Between a motor's end face and its cover there is a gap of 0.8 mm, fixed by a metal stop, and this seal must fill it against dust and jets of water (IP65). Measured from the motor's axis, the cover is 50 square with corners turned to 61, and its round spigot fills a 40 mm register in the middle of the face. The face has the same outline, except that at the top it runs on past the cover to 29.5, with square corners. Four M2.5 screws pass on a 49 circle, 33.5° each side of the vertical.

Pockets 6 mm across open into the face on circles of 41 and 51. The lowest one leaves only 1.5 of land to the edge, so the seal has to bear right out to it. At the top a channel for leads opens too, 8 wide on a radius of 19, its round ends centred 23° each side of the vertical. The cover is opened for service. Need: 1,200 a year.

With so little land at the lowest pocket, a cord in a groove has nowhere to run. A flat sheet under the whole cover does the job, and its outline is simply that of the cover. The bore is 40, level with the register, so the rubber doesn't get under the spigot and spoil the metal stop.

I take 1 mm nitrile: pressed to 0.8 it is squeezed by 20 %. A soft grade lets four small screws close it. The screw holes are 3 mm, which leaves 3 mm of rubber between each hole and the bore, but only 1.3 between the upper two and the ends of the channel.

A steel-rule die cuts outline, bore and holes in one stroke and is cheap enough for this number.

CAD program (CadQuery, mm):

```python
"""Cover gasket."""

import math
import cadquery as cq

BODY = 50
FLARE_D = 61
COVER_REGISTER_D = 40
COVER_PCD = 49
COVER_SCREW_ANGLE = 33.5
GASKET_T = 1
GASKET_HOLE = 3


def polar(radius, angle):
    return radius * math.cos(math.radians(angle)), radius * math.sin(math.radians(angle))


def four_holes(circle, angle):
    """Four places on a circle, the angle each side of the vertical."""
    return [polar(circle / 2, middle + side * angle) for middle in (90, 270) for side in (-1, 1)]


COVER_SCREWS = four_holes(COVER_PCD, COVER_SCREW_ANGLE)

gasket = (
    cq.Workplane("XY")
    .circle(FLARE_D / 2)
    .circle(COVER_REGISTER_D / 2)
    .pushPoints(COVER_SCREWS)
    .circle(GASKET_HOLE / 2)
    .extrude(GASKET_T)
    .intersect(cq.Workplane("XY").rect(BODY, BODY).extrude(GASKET_T))
)

result = gasket
```
